- Needed: 40,000 a year.
- Job: grips wet tile, liner and concrete for a pool robot's driven wheel, on floors and walls.
- Datum: the wheel's axis and the tyre's middle plane; outward is positive, in mm.
- Rim: radius 98.35 from −19.5 to +12; a groove of radius 94.85 from +13.5 to +17.5; then radius 96.35 from +18 to +20.4.
- The axle stands 104 above the floor.
- A fixed guard of 96.5 radius stands inboard of −21.8, and the body's side inboard of −23.5.
- Loads: 5 N m peak at the wheel, or 48 N at the tread; 65 N of weight when the robot, full of water, rests on its front wheels on land.
- Chlorinated or salt water to 35 °C, sand, sun.
- The owner must be able to replace it without tools.

TPU stands up to abrasion on tile and stretches enough to go on by hand, so the tyre needs no glue.

- The inside is moulded at 97.35 mm radius for a rim of 98.35 mm, a stretch of 1%. With a modulus near 30 MPa and some 225 mm² of section, that is about 70 N of hoop tension and 2π × 70 = 440 N of total grip on the rim. At a friction of 0.3 it holds 130 N, against 48 N at the tread.
- A rib 3.5 mm high drops into the rim's groove and stops the tyre walking sideways.
- The tyre is 45 mm wide. It overhangs the rim inboard, outside the guard, and stands at least 1 mm off the body's side with the wheel running true; a rocking wheel can close that gap.
- Eighteen equal pitches of tread carry a disc, cross bars and shoulder nibs. They stand 1.5 mm high at the middle, with flanks sloped 25° to leave the mould.

The model, in build123d:

```python
"""Front tyre."""

import math
from copy import deepcopy
from build123d import *

FRONT_R = 104
TYRE_W, TYRE_T, TREAD, TREAD_DRAFT = 45, 6.5, 1.5, 25
TYRE_UNDER = 0.15
FRONT_TREADS = 18
RIM_OUT = 21
SIDE = Plane.YZ  # sketches in (y, z), depth along x


def bends(corners):
    """For each corner: its place, the directions in and out, the angle between them, and its radius."""
    points = [Vector(c[0], c[1]) for c in corners]
    for a, b, c, corner in zip(points[-1:] + points[:-1], points, points[1:] + points[:1], corners):
        u, v = (b - a).normalized(), (c - b).normalized()
        yield b, u, v, math.atan2(u.cross(v).Z, u.dot(v)), corner[2] if len(corner) > 2 else 0


def grown(corners, grow):
    """The corners (u, v) or (u, v, radius) of a closed outline, moved outward by grow."""
    sense = math.copysign(1, sum(turn for _, _, _, turn, _ in bends(corners)))
    moved = []
    for at, u, v, turn, radius in bends(corners):
        at += Vector(u.Y + v.Y, -u.X - v.X) * (sense * grow / (1 + u.dot(v)))
        moved.append((at.X, at.Y, radius and max(radius + grow * math.copysign(1, turn * sense), 0.2)))
    return moved


def outline(corners, grow=0.0):
    """A closed outline of lines and tangent arcs."""
    stops = []
    for (_, u, v, turn, _), (x, y, radius) in zip(bends(corners), grown(corners, grow)):
        at, leg = Vector(x, y), radius * math.tan(abs(turn) / 2)
        stops.append((at - u * leg, at + (v - u).normalized() * (radius / math.cos(turn / 2) - radius), at + v * leg) if radius else (at,))
    edges = []
    for here, there in zip(stops, stops[1:] + stops[:1]):
        edges += [Edge.make_three_point_arc(*here)] if len(here) > 1 else []
        edges += [Edge.make_line(here[-1], there[0])] if (here[-1] - there[0]).length > 1e-6 else []
    return Wire(edges)


def rect(u0, u1, v0, v1, radius=0):
    return [(u0, v0, radius), (u1, v0, radius), (u1, v1, radius), (u0, v1, radius)]


def turned(profile, on=Plane.XY, angle=360):
    """An outline of (radius, height) revolved about the plane's normal; less than a turn lies evenly about its x axis."""
    return on * Solid.revolve(Face(Plane.XZ * outline(profile)).rotate(Axis.Z, 0 if angle == 360 else -angle / 2), angle, Axis.Z)


def ring_of(solids, count, first=0.0):
    """Copies at even steps about the z axis."""
    return [s.rotate(Axis.Z, first + 360 * k / count) for k in range(count) for s in solids]


def polar(radius, angle):
    return (radius * math.cos(math.radians(angle)), radius * math.sin(math.radians(angle)))


def cut(*solids):
    add(solids, mode=Mode.SUBTRACT)


def keep(solid):
    add(solid, mode=Mode.INTERSECT)


def rim_profile(radius, grow=0.0):
    """The rim's outside, with the groove for the tyre's lip."""
    seat = radius - TYRE_T + grow
    return [(seat, 12), (seat - 3.5, 13.5), (seat - 3.5, 17.5), (seat - 2, 18), (seat - 2, RIM_OUT - 0.6)]


radius = FRONT_R
treads = FRONT_TREADS
relief = TREAD

seat, half, stretch, step = radius - TYRE_T, TYRE_W / 2, TYRE_UNDER, 360 / treads
crown = lambda drop: [(radius - 3.3 - drop / 3, half, 2.5), (radius - drop, 11, 30), (radius - drop, -11, 30), (radius - 3.3 - drop / 3, -half, 2.5)]
inside = [(seat - stretch, -half), *rim_profile(radius, -stretch)[:-1], (seat - 2 - stretch, half)]
facing = lambda turn: Plane((*polar(radius - 4, turn), 0), x_dir=(0, 0, 1), z_dir=(*polar(1, turn), 0))
with BuildPart() as pitch:
    with BuildSketch(facing(0)):
        Circle(11.2)
    with BuildSketch(facing(-3 * step / 8), facing(3 * step / 8)):
        SlotOverall(TYRE_W - 5, 6.4)
    extrude(amount=4.6, taper=TREAD_DRAFT)
    with BuildSketch(facing(0)):
        with Locations((6.5 - half, 0), (half - 6.5, 0)):
            SlotOverall(8, 4)
    extrude(amount=3, taper=TREAD_DRAFT)
    add(turned(rect(seat + 1, radius + 2, -4.3, 4.3), angle=step))
    keep(turned([(seat + 1.5, half), (radius - 3.3, half), *crown(0)[1:3], (radius - 3.3, -half), (seat + 1.5, -half)], angle=2 * step))
    add(turned(inside + crown(relief), angle=step))
    cut(turned([(radius - 0.5, -0.4), (radius + 1, -1), (radius + 1, 1), (radius - 0.5, 0.4)], angle=2 * step))
    cut(turned([(0, radius - 0.9), (1.6, radius - 0.9), (3.2, radius + 0.5), (0, radius + 0.5)], SIDE))
with BuildPart() as ring:
    add([deepcopy(sector) for sector in ring_of(pitch.solids(), treads)])

result = ring.part
```
